We need the long beam under one rail of a floor track, 12 a year. Measure from its near end. It rests on support plates 200 mm wide, centred at 170 mm and then every 900 mm up to 5,570 mm. The next beam butts against it 35 mm past the middle of that last support.

A guide rail with a foot 20 mm wide runs along the top, 90 mm above the support plates, with an M5 screw every 120 mm. Cross ties 45 mm square butt against the inner side, their axes 22.5 mm above the plates. Brackets, stops and cable fittings go on both sides, at places settled on site. Two carriages 410 mm apart press down with 850 N each. Keep the sag between supports under 0.5 mm. The room is dry but gets wiped down.

Fittings whose places aren't known yet call for slots, not drilled holes. So this is a stock anodised aluminium profile with 10 mm slots, sawn to 5,605 mm and not machined further.

The 45 x 90 mm section stands on edge. That gives the 90 mm to the rail's foot. It also puts slots at 22.5 and 67.5 mm up each side, the lower one level with the ties. The top slot takes the rail's M5 nuts, and the 20 mm rail foot still bears on 5 mm each side of it.

Stiffness settles the section. On edge its second moment is about 1.1 x 10^6 mm⁴. Two loads of 850 N, 410 mm apart in a 900 mm span, bend it 0.25 mm even if each span is taken as simply supported. A 45 mm square profile with packing under it would sag 1.9 mm.

The part in FreeCAD (millimetres):

```python
"""Beam, drawn standing on its near end, which is at z = 0. Its 90 mm height lies along y, with the middle at y = 0.
SUPPORT_YS and the other places along the track count from the second support, 1,070 mm from the near end."""

import FreeCAD as App
import Part
from FreeCAD import Vector

SUPPORT_PITCH = 900
SUPPORT_YS = [k * SUPPORT_PITCH for k in range(-1, 7)]
BAR, BAR_R, BAR_WALL, BAR_CORE = 45, 3, 1.8, 10.2
SLOT, LIP, CHAMBER, GROOVE = 10, 4.5, 20, 13.5
BEAM_OVER = 170
BEAM_Y = SUPPORT_YS[0] - BEAM_OVER
BEAM_JOINT_Y = SUPPORT_YS[-2] + 35  # profiles come in 6 m lengths; the joint lies on a support

Z = Vector(0, 0, 1)


def shape_of(corners):
    """A face through corners (x, y)."""
    points = [Vector(x, y, 0) for x, y in corners]
    return Part.Face(Part.makePolygon(points + points[:1]))


def mirrored(half):
    return half + [(-x, y) for x, y in half[::-1] if x]


def rounded_rectangle(width, height, radius, x=0, y=0):
    """A face centred on (x, y)."""
    dx, dy = width / 2 - radius, height / 2 - radius
    centres = [(x + dx, y + dy), (x - dx, y + dy), (x - dx, y - dy), (x + dx, y - dy)]
    arcs = [Part.makeCircle(radius, Vector(cx, cy, 0), Z, 90 * k, 90 * (k + 1)) for k, (cx, cy) in enumerate(centres)]
    edges = []
    for arc, following in zip(arcs, arcs[1:] + arcs[:1]):
        start = arc.valueAt(arc.LastParameter)
        end = following.valueAt(following.FirstParameter)
        edges += [arc, Part.makeLine(start, end)]
    return Part.Face(Part.Wire(edges))


def profile_section(size=BAR, cells=1, core=BAR_CORE, groove=GROOVE):
    """Slotted extrusion: square cells in a row along y."""
    h, c = size / 2, CHAMBER / 2
    floor, knee, void = h - groove, c + 1.5, h - BAR_WALL - c - BAR_WALL
    tee = shape_of(mirrored([(floor - 1.5, floor), (c, knee), (c, h - LIP), (SLOT / 2, h - LIP), (SLOT / 2, h)]))
    ys = [(k - (cells - 1) / 2) * size for k in range(cells)]

    places = [(y, a) for y in ys for a in (90, -90)] + [(ys[-1], 0), (ys[0], 180)]
    openings = [tee.rotated(Vector(0, 0, 0), Z, a).translated(Vector(0, y, 0)) for y, a in places]
    openings += [Part.Face(Part.Wire(Part.makeCircle(core / 2, Vector(0, y, 0)))) for y in ys]
    void_x = (size - 2 * BAR_WALL - void) / 2
    void_y = (cells * size - 2 * BAR_WALL - void) / 2
    openings += [rounded_rectangle(void, void, 1.5, x, y) for x in (-void_x, void_x) for y in (-void_y, void_y)]
    if cells == 2:
        openings.append(rounded_rectangle(size - 2 * BAR_R, size - CHAMBER - 2 * BAR_R, 2))
    return rounded_rectangle(size, cells * size, BAR_R).cut(openings)


beam = profile_section(cells=2).extrude(Vector(0, 0, BEAM_JOINT_Y - BEAM_Y))

result = beam
Part.show(result)
```
